The swivelling front caster of a small robot needs its upright axle. Datum: top of the caster's plastic hub, on the swivel axis, z up; the floor is at z -18.

The hub has a 2.94 mm bore, open for at least 4.4 mm down. The robot's belly plate lies between z 1.3 and 2.8, with a 3.8 mm hole. Above it, from z 4.2 to 15, stands a blind plastic bearing of 3.15 mm bore, whose end takes the weight. It is fitted after the axle.

The load is 3.5 N, 5.5 mm off the axis, with 1 N sideways at the floor. The caster must swivel very easily, and must not drop out when the robot is picked up. We need 30,000 a year, for dry rooms with the odd wet floor.

At this volume a headed steel pin is far cheaper than a turned one, so the post is cold headed from C10C, then nickel plated against damp.

It is 3 mm in diameter and 19.4 long. The lower 4.4 mm carry a knurl and are pressed into the hub. A collar, 5 mm across and 0.8 thick, sets the depth and passes the load to the hub's top.

The upper end is domed by a 1.2 mm radius. It bears on a spot only 0.6 mm across, so friction there has almost no lever.

A groove 2.3 mm across, from z 3.1, takes a standard retaining clip, which holds the caster when the robot is lifted and otherwise clears the plate by 0.3 mm. The groove is turned after heading but before plating, so that the nickel covers it too. It is the weakest section: (3.5 x 5.5 + 1 x 21.4) / 1.19 mm³ = 34 MPa, which is low for steel.

The part in build123d (millimetres):

```python
"""Caster post. Its origin is under the collar; the lower end is drawn plain, without its knurl."""

from build123d import *

FORK_TOP = 18.0
POST_D, POST_GRIP, POST_TOP, POST_DOME, COLLAR_D, COLLAR_T = 3.0, 4.4, 33.0, 1.2, 5.0, 0.8
ROOF_Z, ROOF_T = 19.3, 1.5
CLIP_GROOVE = 2.3
CLIP_T = 0.6
CLIP_Z = ROOF_Z + ROOF_T + 0.3


def turned(*points):
    """A body of revolution about z, through (radius, z) corners."""
    with BuildPart() as body:
        with BuildSketch(Plane.XZ):
            Polygon(*points, align=None)
        revolve(axis=Axis.Z)
    return body.part


r, groove, top = POST_D / 2, CLIP_Z - FORK_TOP, POST_TOP - FORK_TOP
with BuildPart() as post:
    add(turned((0, -POST_GRIP), (r - 0.3, -POST_GRIP), (r, 0.3 - POST_GRIP), (r, 0), (COLLAR_D / 2, 0), (COLLAR_D / 2, COLLAR_T), (r, COLLAR_T), (r, groove),
               (CLIP_GROOVE / 2, groove), (CLIP_GROOVE / 2, groove + CLIP_T + 0.05), (r, groove + CLIP_T + 0.05), (r, top), (0, top)))
    fillet(post.edges().group_by(Axis.Z)[-1].filter_by(GeomType.CIRCLE), POST_DOME)

result = post.part
```
